Behind a robot's sloping touch console, two metal arms and several leads cross to the body. They must be hidden, and children's fingers kept away from them.

Datum: a point on the centre line of the console's flat underside, 145 mm from the console's lower edge and 85 mm from its upper edge. The underside slopes at 35 degrees, higher at the back.

- Console: 3.4 mm holes 46 mm to each side, at 55 mm down the slope and 5 mm up it. Screws come from inside the console.
- Arms: within 40 mm of the middle on each side.
- Body: its axis is upright, 125 mm behind the datum. Its rounded-oblong outline is 246 × 164 mm at 215 mm below the datum and 260 × 172 mm at 94 mm below, then closes as a dome that ends 43 mm above.
- A wall on the body closes the back of the gap. It is 98.6 mm wide, stands between the cowl's sides, and its rear face is 75 mm up the slope.
- It goes on from the front, with the arms in place and the console still open.
- Load: a hand's touch. Two a year.

Where a sloping plane meets a barrel-shaped body, the joint line is a curve that sheet would hardly follow. I sinter the part in PA12: a wedge-shaped box with 2.2 mm walls, cut at the back by the body's own surface with 0.6 to 0.7 mm added. It then follows the chest with an even gap and does not rub the paint.

It is 104 mm wide. That leaves room for the screw posts, 9 mm thick, beside the arms with 1.5 mm to spare. The side against the console and the rear end are open, so it slides on over arms and leads from the front.

The four posts are 10 mm long with 2.3 mm pilots for thread-forming screws, enough for a cover that carries nothing. The two long side edges of the front, which hands can reach, are rounded to 6 mm.

The part in build123d (millimetres):

```python
"""Console cowl. x runs across, y up the slope and z square out of the console's face; the brief's datum is at (0, 0, -CONSOLE_T)."""

import math
from build123d import *

BODY_Y = 130
WALL = 2.2
FULLNESS = 3.1
CHEST_Z = 262
SHOULDER_Z = 625
CROWN_Z = 762
CHEST_ROWS = [(CHEST_Z, 95, 66), (322, 98, 68), (383, 105, 72), (443, 114, 77), (504, 123, 82), (564, 128, 85), (SHOULDER_Z, 130, 86)]
CONSOLE_AT, CONSOLE_SLOPE = (0, -18, 752), 35
CONSOLE_T = 40
COWL_W, COWL_SPAN, COWL_TOE, COWL_POSTS = 104, (-85, 75), (60, 604), [(x, y) for x in (-46, 46) for y in (-55, 5)]
TAPPING_PILOT = 2.3  # for 2.9 mm screws in plastics
CUT = Mode.SUBTRACT
BODY = Pos(0, BODY_Y, 0)
CONSOLE = Pos(*CONSOLE_AT) * Rot(CONSOLE_SLOPE, 0, 0)


def rounds(points, d, z, mode=Mode.ADD, on=Plane.XY):
    """Bosses or holes of diameter d at points of a plane, between two heights."""
    with Locations(*[on.location * Pos(x, y, sum(z) / 2) for x, y in points]):
        Cylinder(d / 2, abs(z[1] - z[0]), mode=mode)


def seen(frame, point):
    """A point of a frame, in the coordinates that the frame stands in."""
    return tuple((frame * Pos(*point)).position)


def section(z, a, b):
    """The body's outline at height z, between an ellipse and a rectangle."""
    turns = [2 * math.pi * k / 32 for k in range(32)]
    fulls = [(abs(math.sin(t)) ** FULLNESS + abs(math.cos(t)) ** FULLNESS) ** (-1 / FULLNESS) for t in turns]
    points = [Vector(-a * f * math.sin(t), b * f * math.cos(t), z) for t, f in zip(turns, fulls)]
    return Wire([Edge.make_spline(points, periodic=True, parameters=list(range(33)))])


def skin(rows, inset=0.0):
    """The solid through rows; a negative inset makes it larger all round, and it then runs past both ends."""
    if inset:
        rows = [(z, a - inset, b - inset) for z, a, b in rows]
        for end, next_in in ((0, 1), (-1, -2)):
            rows[end] = tuple(p + (p - q) / abs(rows[end][0] - rows[next_in][0]) for p, q in zip(rows[end], rows[next_in]))
    return Solid.make_loft([section(*row) for row in rows])


def shoulder_skin(inset=0.0):
    """The dome that closes the chest; behind the console"""
    z, a, b = CHEST_ROWS[-1]
    z -= bool(inset)
    rows = []
    for k in range(15):
        t = math.radians(84 * k / 14)
        f = (math.sin(t) ** 3 + math.cos(t) ** 3) ** (-1 / 3)
        rows.append((z + (CROWN_Z - inset - z) * f * math.sin(t), (a - inset) * f * math.cos(t), (b - inset) * f * math.cos(t)))
    return skin(rows)


toe = seen(CONSOLE.inverse(), (0, *COWL_TOE))[1:]
inward = CONSOLE.inverse() * BODY
with BuildPart() as cowl:
    with BuildSketch(Plane.YZ):
        Polygon((COWL_SPAN[0], -CONSOLE_T), toe, (COWL_SPAN[1], toe[1] / 2), (COWL_SPAN[1], -CONSOLE_T), align=None)
    extrude(amount=COWL_W / 2, both=True)
    chin = [e for e in cowl.edges() if e.length > 100 and abs(e.center().X) > 1 and e.center().Y < toe[0]]
    fillet(chin, 6)
    faces = cowl.faces()
    offset(amount=-WALL, openings=[faces.sort_by(Axis.Z)[-1], faces.sort_by(Axis.Y)[-1]], kind=Kind.INTERSECTION)
    rounds(COWL_POSTS, 9, (-CONSOLE_T - 10, -CONSOLE_T))
    rounds(COWL_POSTS, TAPPING_PILOT, (-CONSOLE_T - 8, -CONSOLE_T), CUT)
    add(inward * skin(CHEST_ROWS, -0.6), mode=CUT)
    add(inward * shoulder_skin(-0.7), mode=CUT)

result = cowl.part
```
